- One of two equal jaws that hold the end of a robot's hose conduit beside a laser head, so that pull and twist never reach the fibre's plug.
- Between the jaws lies a split rubber sleeve, 34 mm in diameter and 22 mm long between two 37 mm collars. Squeezing it must grip the conduit and each line inside.
- The pair stands on a flat stay, 10 mm thick, with two M4 threads 43 mm apart. The sleeve's axis lies midway between them, 25 mm above the stay.
- The conduit tugs and twists each time the wrist moves.
- It must open without unplugging the fibre.
- Near spatter.
- 400 a year.

Splitting the clamp through the sleeve's axis lets it open round lines that stay plugged in. With the axis 25 mm above the stay, two jaws of 25 mm each are identical, so one program makes both. They are milled from 6061 block and anodised.

Each jaw is 52 mm long and 22 mm wide, which fits between the sleeve's collars; these take the pull along the conduit. The half bore belongs to a 33 mm circle, 1 mm less than the sleeve. When the flat faces meet, the squeeze is set by the part and not by the fitter, so the fibre can't be crushed by a heavy hand.

Two 4.5 mm holes, 43 mm apart, let long M4 screws pass through both jaws into the stay. They leave 2.75 mm of metal beside the bore at the parting face. Under the bore 8.5 mm remains, so the jaw hardly bends.

CAD program (build123d, mm):

```python
"""Wrist clamp. One of two jaws; screwed shut, they squeeze the end sleeve onto the conduit and onto each of its lines."""

from collections import namedtuple
from build123d import *

Bolts = namedtuple("Bolts", "size length grip points")  # grip: from the joint face to under the head
CENTRE = ((0, 0),)


def on_y(y, way=1, at=(0, 0)):
    return Plane((at[0], y, at[1]), x_dir=(1, 0, 0), z_dir=(0, way, 0))


def on_z(z, way=1, at=(0, 0)):
    return Plane((*at, z), x_dir=(1, 0, 0), z_dir=(0, 0, way))


CLEARANCE = {3: 3.4, 4: 4.5, 5: 5.5, 6: 6.6, 8: 9, 10: 11, 12: 13.5, 16: 17.5}
COUNTERBORE = {3: 6.5, 4: 8, 5: 10, 6: 11, 8: 15, 10: 18, 12: 20, 16: 26}
CLAMP_W = 22
JAW_L, JAW_H, JAW_BORE = 52, 25, 33
WRIST_CLAMP_BOLTS = Bolts(4, 60, 2 * JAW_H, ((-21.5, 0), (21.5, 0)))


def half_section(profile):
    """The half section of a round piece from its corners (diameter, z) or (diameter, z, chamfer)."""
    with BuildSketch(Plane.XZ) as sketch:
        Polygon(*chamfered(profile), align=None)
    return sketch.sketch.faces()[0]


def chamfered(profile):
    """The corners of a profile as (radius, z), with its chamfers cut."""
    spots, out = [Vector(p[0] / 2, p[1]) for p in profile], []
    for k, (corner, p) in enumerate(zip(profile, spots)):
        sides = [p + (q - p).normalized() * corner[2] for q in (spots[k - 1], spots[(k + 1) % len(spots)])] if len(corner) > 2 else [p]
        out += [(q.X, q.Y) for q in sides]
    return out


def outline(plane, points):
    """A flat face from corners (x, y) or (x, y, radius)."""
    with BuildSketch() as sketch:
        Polygon(*(p[:2] for p in points), align=None)
        for x, y, radius in (p for p in points if len(p) > 2):
            fillet(sketch.vertices().sort_by_distance((x, y, 0))[0], radius)
    face = sketch.faces()[0]
    return plane * (face if face.normal_at().Z > 0 else -face)


def oblong(plane, x0, x1, y0, y1, radius=None):
    return outline(plane, [(x, y, radius) if radius else (x, y) for x, y in ((x0, y0), (x1, y0), (x1, y1), (x0, y1))])


def rounds(plane, profile, points=CENTRE, mode=Mode.ADD):
    """Adds or cuts a round shape at each point of a plane."""
    shape = Solid.revolve(half_section(profile), 360, Axis.Z)
    add([plane.location * Pos(*p) * shape for p in points], mode=mode)


def clear(plane, bolts, thickness=None):
    """Clearance holes above a joint face, counterbored where the piece is thicker than the grip."""
    d, wide = CLEARANCE[bolts.size], COUNTERBORE[bolts.size]
    top = [(d, bolts.grip), (wide, bolts.grip), (wide, thickness), (0, thickness)] if thickness else [(d, bolts.grip), (0, bolts.grip)]
    rounds(plane, [(0, 0), (d, 0), *top], bolts.points, Mode.SUBTRACT)


with BuildPart() as jaw:
    with BuildSketch():
        add(oblong(on_z(0), -JAW_L / 2, JAW_L / 2, 0, JAW_H))
        with Locations((0, JAW_H)):
            Circle(JAW_BORE / 2, mode=Mode.SUBTRACT)
    extrude(amount=CLAMP_W / 2, both=True)
    clear(on_y(0), WRIST_CLAMP_BOLTS._replace(grip=JAW_H))

result = jaw.part
```
